Design the plate that carries a planetary reducer on a gantry's carriage and lets the fitter set its pinion's mesh with a rack.

Take the pinion's axis as datum, with y toward the rack. The reducer stands on top: flange 90 mm square, spigot 80 mm, four M6 threads on a 100 mm circle. Below is a flat aluminium base with a 74 mm wide opening for the pinion and M6 threads at x = ±53, y = ±35. An M8 set screw pushes the plate toward the rack from the front, at x = 0, its axis 8 mm above the base. On the rack's side the carriage runs past the beam's fixed cover, whose edge lies at y = 49.8, 4 mm above the base.

The mesh needs at least 1 mm of adjustment either way. At peak torque the rack pulls with 2070 N along x and pushes the pinion away with 800 N. Thirty a year, indoors.

The plate must slide, then stay put. It is milled from 6061 plate, 124 x 96 x 12 mm. At 12 mm thick the whole tip of the M8 screw, from 4 to 12 mm above the base, bears on its edge and backs the 800 N.

Four slots for M6 run along y and give 2 mm either way. Toward the rack the plate's edge, at y = 48, would meet the beam's cover after 1.8 mm, which still leaves the 1 mm needed. Tightened to about 9 kN each, with friction of 0.15, the screws hold 5.4 kN against the 2070 N pull. At x = ±53 their 12 mm washers just clear the reducer's flange.

The 80 mm bore centres the reducer and lets the pinion's hub through. The reducer's own screws come from below. Their heads lie over the base, outside its opening, so they are sunk 6.5 mm and the plate still slides flat.

CAD program (CadQuery, mm):

```python
"""Reducer plate."""

import math
import cadquery as cq

CLEARANCE = {3: 3.4, 4: 4.5, 5: 5.5, 6: 6.6, 8: 9, 10: 11, 12: 13.5, 16: 17.5}
COUNTERBORE = {3: 6, 4: 8, 5: 10, 6: 11, 8: 15, 10: 18, 12: 20, 16: 26}
LEAD_IN = 0.5
REDUCER = {"pilot": 80, "circle": 100}
ADJUSTER, ADJUSTER_T, ADJUSTER_SCREW = (124, 96), 12, (53, 35)


def make_reducer_plate():
    """Its slots let the jack screw set the pinion's mesh"""
    pitch = REDUCER["circle"] * math.sqrt(0.5)
    return (
        cq.Workplane("XY")
        .box(*ADJUSTER, ADJUSTER_T, centered=(True, True, False))
        .edges("|Z")
        .fillet(4)
        # adjuster slots
        .faces(">Z")
        .workplane(origin=(0, 0, 0))
        .rarray(2 * ADJUSTER_SCREW[0], 2 * ADJUSTER_SCREW[1], 2, 2)
        .slot2D(4 + CLEARANCE[6], CLEARANCE[6], 90)
        .cutThruAll()
        # pilot bore with its lead-in
        .faces(">Z")
        .workplane(origin=(0, 0, 0))
        .hole(REDUCER["pilot"])
        .faces(">Z")
        .edges(cq.selectors.RadiusNthSelector(-1))
        .chamfer(LEAD_IN)
        # reducer screws, sunk from below
        .faces("<Z")
        .workplane(origin=(0, 0, 0))
        .rarray(pitch, pitch, 2, 2)
        .cboreHole(CLEARANCE[6], COUNTERBORE[6], 6.5)
    )


result = make_reducer_plate()
```
